- **Job:** in an oil-vapour adsorber for helium, spread a coil spring's force over a packed bed of charcoal so that its grains cannot grind under vibration. Gas rises through the part.
- **Datum:** the vessel's vertical axis and the top of the pack.
- **Around it:** a steel tube, bore 146.4 ± 0.25 mm. The part must slide down it by 10 mm as the charcoal settles.
- **Below:** a flat woven steel screen, 145 mm across and 0.5 mm thick, which is to be attached to the part. Under it lie wool felts that grip the tube wall and hold back dust.
- **Above:** the spring, 64 mm outside, of 5 mm wire. It must stay centred on the axis.
- **Load:** 330 N from the spring, falling to 260 N after settling.
- **Flow:** 0.615 litres a second, with negligible pressure loss.
- **Environment:** dry helium at 20 bar gauge with traces of oil, 16 to 38 °C; one vacuum bake at 100 °C.
- **Quantity:** 3,000 a year.

A disc with tabs can press the whole pack, pass gas and locate the spring, so one stamping does all three jobs. It is 1.5 mm DC01, pierced, lanced and blanked in a die. Dry helium lets the steel stay bare.

- **Diameter:** 145.6 mm leaves 0.4 mm a side in the nominal bore and about 0.27 mm in the tightest, so the disc can follow the settling bed. The felts seal the wall, so this gap need not hold back dust.
- **Holes:** there are 124 of 3 mm. The spring covers 18; the other 106 give 749 mm², and 0.615 l/s passes them at 0.8 m/s.
- **Thickness:** half the load, 165 N, acts 12.1 mm outside the spring's half-ring. That is 2.0 Nm across 106.6 mm of metal between holes, or 50 MPa on average.
- **Tabs:** three, 6 mm wide, stand 7.25 mm above the plate, higher than the 5 mm wire. Their corners clear the coil by about 1.1 mm. They are lanced from the disc, so the spring needs no separate locator.
- **Underside:** flat, so the screen can be spot welded to it.

The part in build123d (millimetres):

```python
"""Follower plate."""

from build123d import *

INCH = 25.4
SHELL_D = 6 * INCH
WALL = 3
SHELL_BORE = SHELL_D - 2 * WALL
FOLLOWER_D = SHELL_BORE - 0.8
PLATE_T = 1.5
HOLE_D, HOLE_PITCH, HOLE_RINGS = 3, 10, 6
COIL_D = 64
COIL_WIRE = 5
TABS, TAB_ANGLE, TAB_W, TAB_L, TAB_R = 3, 30, 6, 8, COIL_D / 2 - COIL_WIRE - 2  # they centre the spring
ON_FLOOR = (Align.CENTER, Align.CENTER, Align.MIN)


def perforations():
    rings = [PolarLocations(k * HOLE_PITCH, 6 * k) for k in range(1, HOLE_RINGS + 1)]
    return [(0, 0)] + [(p.position.X, p.position.Y) for ring in rings for p in ring.local_locations]


def follower_holes():
    """The windows of the tabs take the place of three holes."""
    windows = [place.position for place in PolarLocations(TAB_R - TAB_L / 2, TABS, TAB_ANGLE).local_locations]
    return [hole for hole in perforations() if min((window - Vector(hole)).length for window in windows) > TAB_W]


def pierced_disc(d, holes):
    with BuildPart() as plate:
        with BuildSketch():
            Circle(d / 2)
            with Locations(*holes):
                Circle(HOLE_D / 2, mode=Mode.SUBTRACT)
        extrude(amount=PLATE_T)
    return plate.part


blank = pierced_disc(FOLLOWER_D, follower_holes())
with BuildPart() as plate:
    add(blank)
    with PolarLocations(TAB_R, TABS, TAB_ANGLE):
        Box(TAB_L, TAB_W, PLATE_T, align=(Align.MAX, Align.CENTER, Align.MIN), mode=Mode.SUBTRACT)
        Box(PLATE_T, TAB_W, TAB_L + PLATE_T / 2, align=ON_FLOOR)

result = plate.part
```
